A mower's deck is a 2.5 mm steel plate with an engine on it, hung from lugs 438 mm apart. The plate alone would sag and drum. It needs stiffening crosswise at two lines, one ahead of the engine's shaft and one behind it.

What the stiffener must respect:

- It lies against the plate's underside, between skirts 565 mm apart.
- Other parts leave 12 mm free on each side of its centre line.
- Rotating bolts pass 64 mm below the plate.
- Load: half of a 38 kg deck unit at mid-span, tripled for shocks, about 560 N.
- Wet clippings, flying grit, engine vibration.
- 1,200 a year, made without special tools.

The load bends the rib with 560 N x 438 mm / 4 = 61 Nm. A 20 x 20 mm box tube with 1.5 mm walls has a section modulus of about 500 mm3 at its vent hole, so it sees about 122 MPa before the plate helps. S235 is enough. A flat bar on edge would bend less for its weight, but it twists under vibration; the closed tube does not.

It is stock tube, sawn to 560 mm and stitched to the plate. That leaves 2.5 mm at each skirt, so it drops in without fitting. At 20 mm wide it keeps at least 2 mm from its neighbours, and it stays far above the rotating bolts.

The tube's ends are open, 2.5 mm from the skirts, and welding gas leaves there. Wet clippings can get in the same way, so both gaps are to be filled with seam sealer after painting. A 4 mm hole in the middle of the lower wall lets out water.

The model, in CadQuery:

```python
"""Deck rib, along x. The origin is the middle of the tube; the plate's underside lies at z = 10."""

import cadquery as cq

T_COVER = 1.5
VENT_D = 4
DECK_RIB = 20
DECK_RIB_L = 560
w = DECK_RIB
h = DECK_RIB
wall = T_COVER
length = DECK_RIB_L

bore = (
    cq.Workplane("XY")
    .box(length, w - 2 * wall, h - 2 * wall)
    .edges("|X")
    .fillet(wall)
)
vent = cq.Workplane("XY").circle(VENT_D / 2).extrude(-h)

tube = (
    cq.Workplane("XY")
    .box(length, w, h)
    .edges("|X")
    .fillet(2 * wall)
    .cut(bore)
    .cut(vent)
)

result = tube
```
